Each slot of a 200 V motor's stator needs insulation between its coil and the iron.

- Slot, radii from the motor axis: flanks 6.1 mm apart at radius 38.5, widening to 8.3 mm at radius 47; then a round floor of 4.2 mm radius, deepest at 51.7. Below 38.5 the tooth tips close in.
- Iron stack: 120 mm long, with sharp punched edges at both ends.
- Coil: 46 turns of 1.06 mm wire, pulled in from the bore; it runs straight for 3 mm beyond each end of the stack before it bends.
- A separate wedge closes the slot afterwards and laps the liner on its inside.
- At least 2 mm along the surface from wire to iron at the ends.
- Class F winding, varnished and baked.
- 120,000 a year.

What the liner takes, the copper loses, so it should be thin. Polyester film of 0.25 mm round a 31 mm outline uses about 8 mm² of the slot's 93 mm². For class F the film is faced with resin-filled polyester fleece, which also soaks up the varnish.

It is a strip, cut on a steel-rule die, cuffed at both ends and folded hot to the slot's shape, so it lies against the flanks and floor before the wires come in. It stops at radius 38.5, where the tooth tips begin. The mouth stays open for the coil, and the wedge covers the two edges later.

The length is 125 mm. The 2.5 mm that stands out at each end keeps the wire off the punched edges and gives the surface distance asked for. It ends just before the coil starts to bend, so the bend does not tear it.

Nothing holds a plain strip lengthwise while the coil is pulled in, and a slip of more than 0.5 mm leaves less than the 2 mm asked for at one end. So each end has a cuff: 2.2 mm more film, folded back outward, so that its edge stops against the face of the stack. The strip is cut 129.4 mm long and folds to 125 mm; with 0.3 mm of play at each end, at least 2.2 mm always stands out. The liner is squeezed narrower to slide in from one end of the stack, and its leading cuff springs open beyond the far face.

The part in CadQuery (millimetres):

```python
"""Slot liner."""

import math
import cadquery as cq

LAMINATIONS = 240
LAMINATION_T = 0.5
STACK_L = LAMINATIONS * LAMINATION_T
SLOTS = 24
TOOTH_W = 4
SHOULDER_R = 38.5
SLOT_CENTRE_R = 47.5
SLOT_PITCH = 360 / SLOTS
SLOT_ROUND_R = SLOT_CENTRE_R * math.sin(math.radians(SLOT_PITCH / 2)) - TOOTH_W / 2  # the floor is a half round between the teeth
SLOT_FLOOR_R = SLOT_CENTRE_R + SLOT_ROUND_R
LINER_T, LINER_CUFF = 0.25, 2.5
CUFF_FOLD = 2.2  # film folded back outward at each end; its edge has 0.3 of play to the stack
LINER_L = STACK_L + 2 * LINER_CUFF


def polar(radius, angle):
    return radius * math.cos(math.radians(angle)), radius * math.sin(math.radians(angle))


def slot_half_width(radius, lining=0):
    """Teeth have parallel flanks, so a slot widens outward."""
    half = math.radians(SLOT_PITCH / 2)
    return radius * math.tan(half) - (TOOTH_W / 2 + lining) / math.cos(half)


def slot_filling(lining):
    """What a lining of that thickness leaves of a slot, behind the tooth tips."""
    mouth, (along, across) = slot_half_width(SHOULDER_R, lining), polar(SLOT_ROUND_R - lining, 90 + SLOT_PITCH / 2)
    return (
        cq.Workplane("XY")
        .moveTo(SLOT_CENTRE_R + along, across)
        .lineTo(SHOULDER_R, mouth)
        .lineTo(SHOULDER_R, -mouth)
        .lineTo(SLOT_CENTRE_R + along, -across)
        .threePointArc((SLOT_FLOOR_R - lining, 0), (SLOT_CENTRE_R + along, across))
        .close()
    )


liner = slot_filling(0).extrude(LINER_L)
for end in (0, LINER_L - CUFF_FOLD):  # the cuffs lie outside the slot's outline
    liner = liner.union(slot_filling(-LINER_T).extrude(CUFF_FOLD).translate((0, 0, end)))
liner = liner.cut(slot_filling(LINER_T).extrude(LINER_L))

result = liner
```
